A motor drive of 172 kg hangs on a plant's wall frame. Between its chassis and the frame goes one rail at the top and one at the bottom, 4,000 a year in all.

Measure x from the chassis' centre and z from its nearer end, top or bottom. The chassis is 430 mm wide and 950 mm high. Its flat back has rivet heads 2 mm high between the rails, which mustn't touch the wall.

The frame's M10 bolts sit at x ±175, z 15, at both ends. The upper two are in place first: their heads, with washers up to 23 mm, pass through the chassis at z 38, and the drive then sinks 23 mm onto the bolts. They carry 844 N each. The lower two are put in afterwards.

The chassis has 6.6 mm holes at x ±197, z 30 and 66, through 7 mm of sheet. The face toward the wall must stay flat. The rooms are dry but dusty.

The rail spaces the chassis off the wall and shares its weight at the bolts. A flat strip does both: 3 mm galvanised steel, 420 x 80 mm, laser-cut without a bend. Its thickness leaves 1 mm between the rivet heads and the wall, and its ends stay 5 mm inside the chassis' width.

Each bolt has an 11.5 mm hole at z 15, joined by a slot to a 24 mm eye at z 38. Above the hole remain 15 − 5.75 = 9.25 mm of metal. If the rail alone bore a bolt's load, the shear would be 844 / (2 x 9.25 x 3) = 15 N/mm², which is low for steel.

The hole pattern is the same from either end, so one piece serves as upper and lower rail, turned by half a turn. The lower rail's eyes are then unused, which costs nothing.

Four 6 mm holes take M6 studs, pressed in flush from the wall side so that this face stays flat.

The model, in CadQuery:

```python
"""Wall rail."""

import cadquery as cq


def both(*points):
    """Each point and its mirror image in the first coordinate."""
    return [(side * u, v) for u, v in points for side in (-1, 1)]


SHEET = 2
THICK = 3
HALF = 215
INSIDE = HALF - SHEET
WALL_D, WALL_X, WALL_Z, RAIL_H = 11.5, 175, 15, 80  # M10 on 350 x 920
KEYHOLE_D, KEYHOLE_DROP = 24, 23  # the drive is hung on the upper two bolts, and the lower two lock it
STUD_X, STUD_Z, STUD_D = 197, (30, 66), 6

rail = (
    cq.Workplane("XZ")
    .moveTo(0, RAIL_H / 2)
    .rect(2 * (INSIDE - THICK), RAIL_H)
    .extrude(-THICK)
    .edges("|Y")
    .fillet(4)
)

# From each wall bolt's hole, a slot up to an eye that passes its head.
result = (
    rail.pushPoints(both((WALL_X, WALL_Z)))
    .hole(WALL_D)
    .pushPoints(both((WALL_X, WALL_Z + KEYHOLE_DROP / 2)))
    .rect(WALL_D, KEYHOLE_DROP)
    .cutBlind(-THICK)
    .pushPoints(both((WALL_X, WALL_Z + KEYHOLE_DROP)))
    .hole(KEYHOLE_D)
    .pushPoints(both(*[(STUD_X, z) for z in STUD_Z]))
    .hole(STUD_D)
)
```
